We need the upright that stands between a cleaning robot's tanks and its electronics. Datum: the floor below its tank-side face, on the centreline; x toward the tanks, y right, z up, mm.

It stands on the chassis at z 162, M5 at x 15, y ±136 and ±160. The top plate lies on it at z 630, M3 at x -16, y 0 and ±125. The tank cradle's side walls, outer faces at y ±218, are screwed to it with M3 at x 14, z 320 and 405. It takes 175 N from the full tanks, which also lean on foam strips at y ±160, z 330 to 570.

On its front, all M3, as (y,z):
- two boards at (-95,565) and (-95,455), pillars ±69, ±44
- wheel drive (-90,345), ±69 sideways
- computer (140,375), ±84 vertically
- socket (5,594), ±20 vertically
- fan (88,562), radius 63 at 35, 145 and 290 degrees; its 44 mm sleeve passes through

Battery plugs face it at y -40 and -75, z 255. Make 3,000 a year.

One sheet can be the tanks' front support and the mounting wall for the electronics. I cut it from 3 mm mild steel, fold it and powder coat it. At this volume that needs no tooling, and M3 screws still get one diameter of thread.

Two legs, each 48 mm wide, end in folded feet. The arch between them rises to z = 284, so the battery's plugs and leads stay within reach. Side flanges fold toward the tanks and take the cradle's screws; they also stiffen the edges. The top flange folds the other way, over the electronics, and carries the top plate.

The tank load hangs about 15.5 mm off the sheet's middle. Each leg then sees 88 x 15.5 / (48 x 9 / 6) = 19 MPa, which is little.

The boards sit on pressed-in pillars in 4.2 mm holes. The other units screw straight into the sheet. A 64 mm hole leaves 10 mm all round the fan's sleeve.

CAD program (CadQuery, mm):

```python
"""Bulkhead. The brief's datum lies at (-186, 0, 0) here; the axes point the same way."""

import math
import cadquery as cq

SIDES = (-1, 1)  # left, right
CLEAR = {3: 3.4, 4: 4.5, 5: 5.5, 6: 6.6, 8: 9}  # clearance holes by thread
CHASSIS_Z, CHASSIS_T = 156, 6
FLOOR_Z = CHASSIS_Z + CHASSIS_T
FRAME_T, BULKHEAD_X = 3, -186
TOP_Z = 630
CRADLE_Y = 218
CRADLE_SCREWS = [(BULKHEAD_X + 14, z) for z in (320, 405)]
FOOT_SCREWS = [(BULKHEAD_X + 15, s * y) for y in (136, 160) for s in SIDES]
TOP_SCREWS = [(BULKHEAD_X - 16, y) for y in (-125, 0, 125)]
FAN_AT = (88, 562)
FAN_EAR = 63
FAN_SCREWS = [(FAN_AT[0] + FAN_EAR * math.cos(math.radians(a)), FAN_AT[1] + FAN_EAR * math.sin(math.radians(a))) for a in (35, 145, 290)]
BOARD_HOLES = [(a * 69, b * 44) for a in SIDES for b in SIDES]
POWER_AT, CONTROL_AT, DRIVE_AT, COMPUTER_AT = (-95, 565), (-95, 455), (-90, 345), (140, 375)
HEAD_SOCKET_AT = (5, 594)
HEAD_SOCKET_HOLES = [(0, s * 20) for s in SIDES]
DRIVE_HOLES, COMPUTER_HOLES = [(s * 69, 0) for s in SIDES], [(0, s * 84) for s in SIDES]


def around(at, spots):
    return [(at[0] + u, at[1] + v) for u, v in spots]


def folded(plane, corner, a, b, t):
    """The section of a folded sheet: outside corner, signed legs a along u and b along v; inside bend radius t."""
    u, v = corner
    i, j = math.copysign(t, a), math.copysign(t, b)
    return (
        plane.moveTo(u + a, v)
        .lineTo(u + 2 * i, v)
        .tangentArcPoint((u, v + 2 * j), relative=False)
        .lineTo(u, v + b)
        .lineTo(u + i, v + b)
        .lineTo(u + i, v + 2 * j)
        .tangentArcPoint((u + 2 * i, v + j), relative=False)
        .lineTo(u + a, v + j)
        .close()
    )


t, back = FRAME_T, BULKHEAD_X - FRAME_T
edge = CRADLE_Y - t
face = cq.Workplane("YZ", origin=(BULKHEAD_X, 0, 0))

# upright plate: half outline as (y, z, corner radius)
half = [(100, 284, 20), (124, 240, 20), (124, 200, 0), (172, 200, 0), (172, 240, 15), (edge, 290, 6), (edge, 440, 10), (180, TOP_Z - 2 * t, 6)]
outline = [(y, z) for y, z, r in half] + [(-y, z) for y, z, r in reversed(half)]
bulkhead = face.polyline(outline).close().extrude(-t)
for y, z, r in half:
    if r:
        bulkhead = (
            bulkhead.edges("|X")
            .filter(lambda e: abs(abs(e.Center().y) - y) < 0.01 and abs(e.Center().z - z) < 0.01)
            .fillet(r)
        )

# top flange, feet and side flanges
head = folded(cq.Workplane("XZ"), (BULKHEAD_X, TOP_Z), -26, -30, t).extrude(145, both=True)
foot = folded(cq.Workplane("XZ", origin=(0, 172, 0)), (back, FLOOR_Z), 26 + t, 200 - FLOOR_Z, t).extrude(48)
wing = folded(cq.Workplane("XY", origin=(0, 0, 304)), (back, CRADLE_Y + t), 26 + t, 200 - CRADLE_Y - t, t).extrude(116)
bulkhead = bulkhead.union(head)
for flange in (foot, wing):
    bulkhead = bulkhead.union(flange).union(flange.mirror("XZ"))

# flange screws
bulkhead = (
    bulkhead
    .cut(cq.Workplane("XZ").pushPoints(CRADLE_SCREWS).circle(CLEAR[3] / 2).extrude(CRADLE_Y + 2 * t, both=True))
    .cut(cq.Workplane("XY", origin=(0, 0, FLOOR_Z)).pushPoints(FOOT_SCREWS).circle(CLEAR[5] / 2).extrude(t))
    .cut(cq.Workplane("XY", origin=(0, 0, TOP_Z)).pushPoints(TOP_SCREWS).circle(3 / 2).extrude(-t))
)

# plate holes
boards = around(POWER_AT, BOARD_HOLES) + around(CONTROL_AT, BOARD_HOLES)
screws = FAN_SCREWS + around(DRIVE_AT, DRIVE_HOLES) + around(COMPUTER_AT, COMPUTER_HOLES) + around(HEAD_SOCKET_AT, HEAD_SOCKET_HOLES)
for spots, d in ((boards, 4.2), (screws, 3), ([FAN_AT], 64)):
    bulkhead = bulkhead.cut(
        cq.Workplane("YZ", origin=(BULKHEAD_X, 0, 0)).pushPoints(spots).circle(d / 2).extrude(-t)
    )

result = bulkhead
```
